- Hangs under a robot's wrist and guides a 2.4 m sliding beam that carries the load. Every kilogram rides on the arm.
- Datum: wrist axis and tool flange; z down, y along the beam.
- Above: steel ring face, 230 to 286 mm, z = 24; ten M10 on 264, two 10 mm dowels.
- Four guide blocks, 60 × 120, centred at x = ±125, y = ±220, tops at z = 111; M8 threads 40 × 60 apart.
- Gearbox: axis along x at z = 62, face at x = 165, spigot 120, four M10 on 150. Its pinion, 114 mm across, meets the beam's rack; backlash must be adjustable.
- Belt clamp: top at z = 131, M10 at x = -74, y = ±134.
- Shock absorbers strike at x = -60, y = ±144, z = 116, with 31 kN. The ears and nuts that hold them on the beam's end plates rise to z = 84, and come in to y = ±250 when the absorbers are squeezed.
- Cable chain: end bracket's top at z = 120, centred at x = 15, y = -130; two M5, 28 apart.
- Two junction boxes stand on top at z = 76, centred at x = 20, y = -228 and x = -32, y = 262, each on two M6. Cables run from the first down through the head to the chain.
- Emergency stop: 7.7 kN m of tilt.
- 150 a year.

The tilt must pass from four wide-set blocks into a ring only 286 mm across. Two girders, each 67 mm wide and 33 mm deep with the top skin, join the blocks. On the pinion's side an opening 124 mm long breaks girder and drum, and only the 20 mm gearbox wall bridges it; each half of that girder leads its own block's load into the drum beside the gap. Gussets 37 mm thick and a drum with 28 mm of wall lead the load up to the ring.

A356 keeps the weight off the arm. One sand casting replaces a stack of bolted plates, and the pads get milled stock.

Only the blocks on the pinion's side lie against a 5 mm shoulder. The other pair is free sideways until its screws are tightened, so the two rails can't fight each other.

The gearbox seat is a slot 1 mm longer than its 120 mm spigot. An M8 set screw from above pushes the gearbox toward the rack until the backlash is right.

A solid bar, 46 mm wide and 288 mm long, runs along the belt. The clamp hangs under it, and the absorbers meet its ends.

The model, in CadQuery:

```python
"""Head. The origin is the brief's datum, but z points up here, so the brief's depths are negative."""

import cadquery as cq

PITCH = {5: 0.8, 10: 1.5}
LEAD = 1  # lead-in chamfers


def four(x, y):
    return [(x, y), (-x, y), (-x, -y), (x, -y)]


BOOM_OUT, OVERRUN = 850, 15  # the beam stands this far out of the head's middle, the carriage twice as far
BEAM_L = 2400
BEAM_H = 100
BEAM_Z = -208
RAIL_X = 125
GUIDE_BLOCK, GUIDE_THREADS, GUIDE_HEIGHT, GUIDE_SEAT, GUIDE_Y = (60, 120, 93), (20, 30), 45, 52, 220  # profile rail, size 30, long blocks
BLOCK_SCREW_XY = [(x + u, y + v) for x, y in four(RAIL_X, GUIDE_Y) for u, v in four(*GUIDE_THREADS)]
RACK_X = 75
RACK_SEAT = 66
RACK_W = 29
RACK_LINE = 26
MODULE = 3
PINION_TEETH = 36
RACK_BACK, PINION_R = RACK_X - RACK_W / 2, MODULE * PINION_TEETH / 2
DRIVE_Z = BEAM_Z + RACK_SEAT + RACK_LINE + PINION_R  # the boom motor's axis
DRIVE_FACE = 165
DRIVE_WALL = 20
GEARBOX_SIDE = 130
GEARBOX_PCD = 150
GEARBOX_PILOT = 120
BELT_X = -60
PULLEY_R = 59.6
CHAIN_X = 15
CHAIN_H = 26
CHAIN_END = -110
ABSORBER_X = BELT_X
ABSORBER_BODY = (55, -95)
ABSORBER_STROKE = 75
ABSORBER_BUTTON = (35, 21)
ABSORBER_REACH = ABSORBER_STROKE + ABSORBER_BUTTON[1] - ABSORBER_BODY[1]
STRIKER_X, STRIKER_HALF = (BELT_X - 23, BELT_X + 23), BEAM_L / 2 - ABSORBER_REACH - BOOM_OUT - OVERRUN
CLAMP_H = 17
CLAMP_BOLT_XY = [(-14, -134), (-14, 134)]
CHAIN_BRACKET = (48, 40, 12)
CHAIN_BRACKET_XY = (CHAIN_X, CHAIN_END - CHAIN_BRACKET[1] / 2)
ADAPTER_T, HEAD_DRUM, HEAD_DRUM_BORE, HEAD_RING_PCD, PINION_WAY = 24, 286, 230, 264, 62
HEAD_UNDER, HEAD_TOP, HEAD_SKIN = BEAM_Z + GUIDE_SEAT + GUIDE_HEIGHT, -76, 12
HEAD_Y, HEAD_HALF, HEAD_GUSSET = (-300, 325), 162, (123, 160, 172)
HEAD_CLAMP_Z, HEAD_CHAIN_Z = BEAM_Z + PULLEY_R + CLAMP_H, BEAM_Z + BEAM_H / 2 + CHAIN_H + CHAIN_BRACKET[2]
BLOCK_SHOULDER = 5  # on the datum side only
HEAD_BRACKET_AT = cq.Plane(origin=(*CHAIN_BRACKET_XY, HEAD_CHAIN_Z), xDir=(1, 0, 0), normal=(0, 0, -1))
HEAD_DRIVE_FACE = cq.Plane(origin=(DRIVE_FACE, 0, DRIVE_Z), xDir=(0, 0, -1), normal=(1, 0, 0))
MESH_TRAVEL = 1
# junction boxes on the head: middle, screws
FRONT_BOX, REAR_BOX = ((20, -228), ((-86, 56), (86, -56))), ((-32, 262), ((52, 44), (-52, -44)))
WAY_Z = -47
WAY_SLOT = (48, 26)
WAY_DOWN = (-24, 36, -95, -35)


def oblong(x0, x1, y0, y1, z0, z1, r=0):
    """An upright block between limits, with rounded corners."""
    block = cq.Workplane("XY").box(x1 - x0, y1 - y0, z1 - z0, centered=False).translate((x0, y0, z0))
    return block.edges("|Z").fillet(r) if r else block


def centred(w, h, z0, z1, r=0, at=(0, 0)):
    return oblong(at[0] - w / 2, at[0] + w / 2, at[1] - h / 2, at[1] + h / 2, z0, z1, r)


def tapped(places, d, depth):
    """Blind threads; the core hole runs on for two pitches."""
    thread = places.circle(d / 2).extrude(-depth)
    core = places.circle((d - PITCH[d]) / 2).extrude(-depth - 2 * PITCH[d])
    return thread.union(core)


def head_casting():
    """Two girders carry the beam's guide blocks; gussets and a thick drum lead their moment to the adapter. It houses the pinion."""
    r, bore, under = HEAD_DRUM / 2, HEAD_DRUM_BORE / 2, HEAD_TOP - HEAD_SKIN
    girder, (gusset_in, gusset_out, gusset_end), pad = RAIL_X - GUIDE_BLOCK[0] / 2, HEAD_GUSSET, GEARBOX_SIDE + 10
    shoulder = HEAD_HALF - RAIL_X - GUIDE_BLOCK[0] / 2

    head = oblong(-HEAD_HALF, HEAD_HALF, *HEAD_Y, under, HEAD_TOP, 20)
    gusset = (
        cq.Workplane("YZ")
        .workplane(offset=gusset_in)
        .polyline([(-gusset_end, HEAD_TOP), (gusset_end, HEAD_TOP), (pad / 2, -ADAPTER_T - 1), (-pad / 2, -ADAPTER_T - 1)])
        .close()
        .extrude(gusset_out - gusset_in)
        .edges("|X and >Z")
        .fillet(30)
    )
    head = head.union(gusset).union(gusset.mirror("YZ"))
    for way in (1, -1):
        middle = (way * (HEAD_HALF + girder) / 2, 0)
        head = head.union(centred(HEAD_HALF - girder, 2 * GUIDE_Y + GUIDE_BLOCK[1], HEAD_UNDER + 2, under, 0, middle))
        ear = oblong(ABSORBER_X - 35, ABSORBER_X + 39, *sorted((way * 244, way * 400)), under, HEAD_TOP, 12)
        head = head.cut(ear)  # for the end plates' ears

    drum = (
        cq.Workplane("XZ")
        .moveTo(bore, HEAD_UNDER + 4)
        .lineTo(r, HEAD_UNDER + 4)
        .lineTo(r, under)
        .lineTo(r + 13, under)
        .lineTo(r + 13, HEAD_TOP)
        .lineTo(r + 12, HEAD_TOP)
        .tangentArcPoint((-12, 12))
        .lineTo(r, -ADAPTER_T)
        .lineTo(bore, -ADAPTER_T)
        .lineTo(bore, HEAD_TOP + 5)
        .tangentArcPoint((-5, -5))
        .lineTo(bore - 6, HEAD_TOP)
        .lineTo(bore - 6, under)
        .lineTo(bore, under)
        .close()
        .revolve(360, (0, 0), (0, 1))
    )
    drive = cq.Workplane(HEAD_DRIVE_FACE).rect(pad, pad).extrude(-DRIVE_WALL).edges("|X").fillet(6)
    head = head.union(drum).union(drive)

    # Underneath and inside
    for x, y in four(RAIL_X, GUIDE_Y):
        head = head.union(centred(GUIDE_BLOCK[0], GUIDE_BLOCK[2], HEAD_UNDER, HEAD_UNDER + 2, 0, (x, y)))
    for y in (-GUIDE_Y, GUIDE_Y):
        head = head.union(centred(shoulder, GUIDE_BLOCK[2], HEAD_UNDER - BLOCK_SHOULDER, HEAD_UNDER + 2, 0, (HEAD_HALF - shoulder / 2, y)))
    way_out = (
        cq.Workplane("XZ")
        .workplane(offset=bore - 10)
        .center(0, WAY_Z)
        .rect(*WAY_SLOT)
        .extrude(r - bore + 20)
        .edges("|Y")
        .fillet(8)
    )
    return (
        head.union(oblong(*STRIKER_X, -STRIKER_HALF, STRIKER_HALF, HEAD_CLAMP_Z, under))
        .union(centred(*CHAIN_BRACKET[:2], HEAD_CHAIN_Z, under, 4, CHAIN_BRACKET_XY))
        .cut(oblong(RACK_BACK - 8, DRIVE_FACE - DRIVE_WALL, -PINION_WAY, PINION_WAY, HEAD_UNDER, 0, 4))
        .cut(oblong(*WAY_DOWN, under, HEAD_TOP, 10))
        .cut(way_out)
    )


top = cq.Workplane("XY", origin=(0, 0, HEAD_TOP))
drum_face = cq.Workplane("XY", origin=(0, 0, -ADAPTER_T))

head = (
    head_casting()
    # guide block screws
    .copyWorkplane(top)
    .pushPoints(BLOCK_SCREW_XY)
    .cboreHole(9, 15, 9)
    # belt clamp screws, their heads sunk through the drum's fillet
    .copyWorkplane(top.workplane(offset=10))
    .pushPoints([(BELT_X + x, y) for x, y in CLAMP_BOLT_XY])
    .cboreHole(11, 17.5, 9 + 10)
    # junction box threads
    .copyWorkplane(top)
    .pushPoints([(x + u, y + v) for (x, y), screws in (FRONT_BOX, REAR_BOX) for u, v in screws])
    .hole(6, HEAD_SKIN)
    # adapter dowels
    .copyWorkplane(drum_face)
    .polarArray(HEAD_RING_PCD / 2, 60, 360, 2)
    .hole(10, 18)
    # gearbox threads
    .copyWorkplane(cq.Workplane(HEAD_DRIVE_FACE))
    .polarArray(GEARBOX_PCD / 2, 45, 360, 4)
    .hole(10, DRIVE_WALL)
    # mesh adjusting screw
    .copyWorkplane(cq.Workplane("XY", origin=(0, 0, DRIVE_Z + GEARBOX_PILOT / 2 + 10)))
    .pushPoints([(DRIVE_FACE - 9, 0)])
    .hole(8, 10)
)

head = head.cut(tapped(cq.Workplane(HEAD_BRACKET_AT).pushPoints([(-14, 0), (14, 0)]), 5, 13))
head = head.cut(tapped(drum_face.polarArray(HEAD_RING_PCD / 2, 45, 270, 10), 10, 24))  # open on the pinion's side

pilot = cq.Workplane(HEAD_DRIVE_FACE).slot2D(GEARBOX_PILOT + MESH_TRAVEL, GEARBOX_PILOT).extrude(-DRIVE_WALL - 0.5)
mouth = (
    cq.Workplane(HEAD_DRIVE_FACE)
    .slot2D(GEARBOX_PILOT + MESH_TRAVEL + 2 * LEAD, GEARBOX_PILOT + 2 * LEAD)
    .workplane(offset=-LEAD)
    .slot2D(GEARBOX_PILOT + MESH_TRAVEL, GEARBOX_PILOT)
    .loft(ruled=True)
)
result = head.cut(pilot).cut(mouth)
```
